Job: move the carriage of a small hand-set slide, 0.45 mm per turn, and hold its place.

Datum is the outer end of the slide's barrel; positive is toward the knob.
- Barrel bore 3.0 mm from -2 to 0. Behind it, a 5.1 mm pocket opens toward the carriage.
- A spring of 3.7 mm inside diameter sits on the pocket's floor and pushes the carriage away with 10 to 20 N.
- Carriage: 10 mm long, tapped M2.5 × 0.45 right through. Its centre moves from -19.5 to -14.5.
- A cross pin, 1.5 mm thick and centred at -23, reaches to 1.2 mm below the axis.
- Knob: a 3.8 mm web with a 2.1 mm square hole seats at 0, and a 2 mm high M2 nut holds it. The knob's front is at 6.5.

At the end of travel the user may keep turning, which pushes the screw outward. Twelve a year; saline nearby.

The spring holds the screw inward against its knob, but at the pin's stop the thrust reverses. A collar turned in one piece with the screw takes it. The collar is 3.5 mm across, too big for the barrel's bore and small enough to guide the spring. The screw goes in from the pocket, and 0.15 mm of end float is built in, so nothing needs setting.

Stainless 303 turns well and stands the drips. The M2.5 thread has a lead angle of 3.7°, so the spring can't turn it back.

The tip ends at -20.5, because a longer screw would run into the cross pin. At the far end of travel the carriage still has 6 mm of thread. At the near end it reaches -9.5, just where the full thread stops.

The 2.96 mm journal is milled to a 2.06 mm square, 2.6 mm long. An M2 stud follows to 6.3, half a millimetre past the nut and inside the knob.

CAD program (build123d, mm):

```python
"""Lead screw."""

from build123d import *

EDGE = 0.3
LEAD_D = 2.5
BARREL_END = 17
JOURNAL_D, JOURNAL_PLAY, END_FLOAT = 3, 0.04, 0.15  # the spring keeps the knob on the barrel; the collar takes the thrust only at the pin's stop
LEAD_TIP_X, COLLAR_X, COLLAR_D = -3.5, 8.5, 3.5
SQUARE = 2.1
SQUARE_LONG = 2.6
KNOB_STUD_D = 2
KNOB_STUD_END = 6.3
POCKET_END = 15


def outline(points, radius=0, both_sides=False):
    """A polygon with rounded corners; with both_sides, the points are its right half."""
    points = [*points, *((-x, y) for x, y in reversed(points))] if both_sides else list(points)
    turning = sum(a[0] * b[1] - a[1] * b[0] for a, b in zip(points, points[1:] + points[:1]))
    with BuildSketch() as shape:
        Polygon(*(points if turning > 0 else points[::-1]), align=None)
        if radius:
            fillet(shape.vertices(), radius)
    return shape.sketch


def turned(profile):
    """Revolves (radius, z) points about z."""
    revolve(Plane.XZ * outline(profile), Axis.Z)


JOURNAL_R = (JOURNAL_D - JOURNAL_PLAY) / 2


def lead_screw_profile(barrel_end):
    """From the tip to the knob's stud; the barrel ends at z = 0."""
    tip, collar, floor = (x - barrel_end for x in (LEAD_TIP_X, COLLAR_X, POCKET_END - END_FLOAT))
    lead, stud = LEAD_D / 2, KNOB_STUD_D / 2
    return [(lead - EDGE, tip), (lead, tip + EDGE), (lead, collar), (COLLAR_D / 2 - EDGE, collar), (COLLAR_D / 2, collar + EDGE), (COLLAR_D / 2, floor), (JOURNAL_R, floor),
            (JOURNAL_R, SQUARE_LONG - JOURNAL_R + stud), (stud, SQUARE_LONG), (stud, KNOB_STUD_END - EDGE), (stud - EDGE, KNOB_STUD_END)]


barrel_end = BARREL_END

with BuildPart() as spindle:
    turned([(0, LEAD_TIP_X - barrel_end), *lead_screw_profile(barrel_end), (0, KNOB_STUD_END)])
    with BuildSketch():
        Circle(JOURNAL_D)
        Rectangle(SQUARE - JOURNAL_PLAY, SQUARE - JOURNAL_PLAY, mode=Mode.SUBTRACT)
    extrude(amount=SQUARE_LONG, mode=Mode.SUBTRACT)

result = spindle.part
```
